Where a belt tensioner's aluminium arm is held under the flange of its steel pivot, a bearing face is needed between them. Measured from the floor of the arm's recess, the flange's underside is 1 mm up; the flange is 29.5 mm across and 2.5 mm thick. The recess is 32 mm across and 3.5 mm deep, and a 21.97 mm journal passes through its middle. A slot 4 mm wide, 30 mm long and 2.5 mm deep crosses the recess's floor, interrupted by the arm's 25 mm bore. A spring presses the arm on the flange with about 250 N while it swings 35° and flutters. The part must turn with the arm and help to keep dust out, without lubrication, up to 120 °C. Each of 100,000 tensioners a year takes one.

The gap sets the thickness at 1 mm, and sliding under a light load suits a moulded PA6 washer. Its 22.4 mm bore clears the journal, so only the flat face works.

Two keys drop into the slot, so the washer slides on the smooth steel flange and not on the casting. Dry PA6 on steel can reach a friction coefficient of about 0.4, so they share up to 250 × 0.40 × 13 = 1,300 N·mm of drag, about 47 N each. They are 1.7 mm deep and end 0.8 mm above the slot's floor: the gates are on their ends, and a vestige of 0.5 mm must not lift the washer.

A rim 0.7 mm wide rises to 3 mm and fills most of the ring between flange and recess, where grit would collect. It leaves 0.45 mm round the flange.

All features draw along the axis, so the tool needs no slides. Heat ageing of PA6 at 120 °C is still to be tested.

The model, in CadQuery:

```python
"""Thrust washer. Its rim fills most of the gap round the pivot's flange."""

import cadquery as cq

RIB_DRAFT = 3
RIB_FILLET = 0.6
CHAMFER = 0.5
EDGE_BREAK = 0.3
PLAY = 0.2
KEY_PLAY = 0.3
GATE_ROOM = 0.8  # over a moulding's gate, whose vestige stands up to 0.5 proud
RECESS_D = 32
HUB_BORE = 25
KEY_W, KEY_REACH, KEY_H = 4, 15, 2.5
FLANGE_T = 2.5
WASHER_T = 1
WASHER_RIM = 0.7
BUSH_BORE = 22
RECESS_DEPTH = FLANGE_T + WASHER_T

bore, outside, top = BUSH_BORE / 2 + PLAY, (RECESS_D - PLAY) / 2, RECESS_DEPTH - CHAMFER
key_inner, key_outer = HUB_BORE / 2 + PLAY, KEY_REACH - KEY_PLAY

key_plan = (
    cq.Sketch()
    .rect(key_outer - key_inner, KEY_W - KEY_PLAY)
    .vertices()
    .fillet(RIB_FILLET)
)

washer = (
    cq.Workplane("XZ")
    .moveTo(bore, 0)
    .lineTo(outside, 0)
    .lineTo(outside, top)
    .lineTo(outside - WASHER_RIM, top)
    .lineTo(outside - WASHER_RIM, WASHER_T + EDGE_BREAK)
    .tangentArcPoint((-EDGE_BREAK, -EDGE_BREAK))
    .lineTo(bore, WASHER_T)
    .close()
    .revolve(360, (0, 0), (0, 1))
)

# The keys' ends take the gates, and stop short of the keyway's floor
key = (
    cq.Workplane("XY")
    .placeSketch(key_plan)
    .extrude(GATE_ROOM - KEY_H, taper=RIB_DRAFT)
    .translate(((key_inner + key_outer) / 2, 0, 0))
)

result = washer.union(key).union(key.mirror("YZ"))
```
